The wire feeder on our welding robot can sit at welding voltage, up to about 100 V, and the steel plate under it is earthed. Design what goes between them.

Origin: the centre of four M5 threads in the plate, at x = ±70, y = ±40. The plate is 6 mm thick and nothing may stick out below it. The feeder's metal foot covers x = −118 to 120 and y = ±46, is 4 mm thick, and has M6 holes at x = −108 and 110, y = ±35. Between x = −96 and 98 the feeder's metal body lies level with the foot's underside and reaches y = ±52. No screw may join foot and plate. The feeder weighs 3.5 kg and sees 3 g, about 105 N, tilted by 10° and shaken all day.

Metal dust settles on everything here. Make it for 1,500 robots a year.

Two separate sets of screws are the key: one holds the pad to the plate, the other the feeder to the pad, and they never meet. Phenolic laminate insulates, takes threads and stands the warmth. It is milled from plate to 254 × 116 × 20 mm.

Four M5 screws go down into the plate. Their heads and washers lie in 11 mm counterbores on a 9.5 mm web, which leaves 4.5 mm of air under the feeder's foot. That is the shortest gap. Four blind M6 threads take the feeder. The screws enter 12 mm, so 8 mm remains between their tips and the steel.

The pad extends past the foot and the body on every side, by 2 mm at least. With the 20 mm thickness, dust has to bridge 22 mm at the edge.

The model, in CadQuery:

```python
"""Feeder insulator. The centre of the plate's four M5 threads, on its top face, lies at (-90, 60, 6) here."""

import math
import cadquery as cq

FEEDER_PLATE_T = 6
PAD_TOP = 26
PAD_SCREWS = [(-160, 20), (-20, 20), (-20, 100), (-160, 100)]  # M5, on washers
PAD_SEAT = FEEDER_PLATE_T + 10.5 - 1  # under the washers
FEEDER_SCREWS = [(-198, 25), (20, 25), (20, 95), (-198, 95)]  # M6 x 16

# The M6 tapped hole: blind, with the drill's run-out and point
pitch = 1
r, core = 6 / 2, (6 - pitch) / 2
deep = 16 - 4 + 2 * pitch
drilled = deep + 2 * pitch
tapped = (
    cq.Workplane("XZ")
    .polyline([
        (0, 0),
        (r, 0),
        (r, -deep),
        (core, -deep),
        (core, -drilled),
        (0, -drilled - core * math.tan(math.radians(20))),
    ])
    .close()
    .revolve(360, (0, 0), (0, 1))
    .val()
)

pad = (
    cq.Workplane("XY", origin=(0, 0, FEEDER_PLATE_T))
    .center(-95, 60)
    .rect(254, 116)
    .extrude(PAD_TOP - FEEDER_PLATE_T)
    .edges("|Z")
    .fillet(4)
)

# Through holes, under counterbores for the washers
pad = (
    pad.faces(">Z")
    .workplane(origin=(0, 0, PAD_TOP))
    .pushPoints(PAD_SCREWS)
    .cboreHole(5.5, 11, PAD_TOP - PAD_SEAT)
)

pad = (
    pad.faces(">Z")
    .workplane(origin=(0, 0, PAD_TOP))
    .pushPoints(FEEDER_SCREWS)
    .cutEach(lambda loc: tapped.moved(loc), useLocalCoords=True)
)

result = pad
```
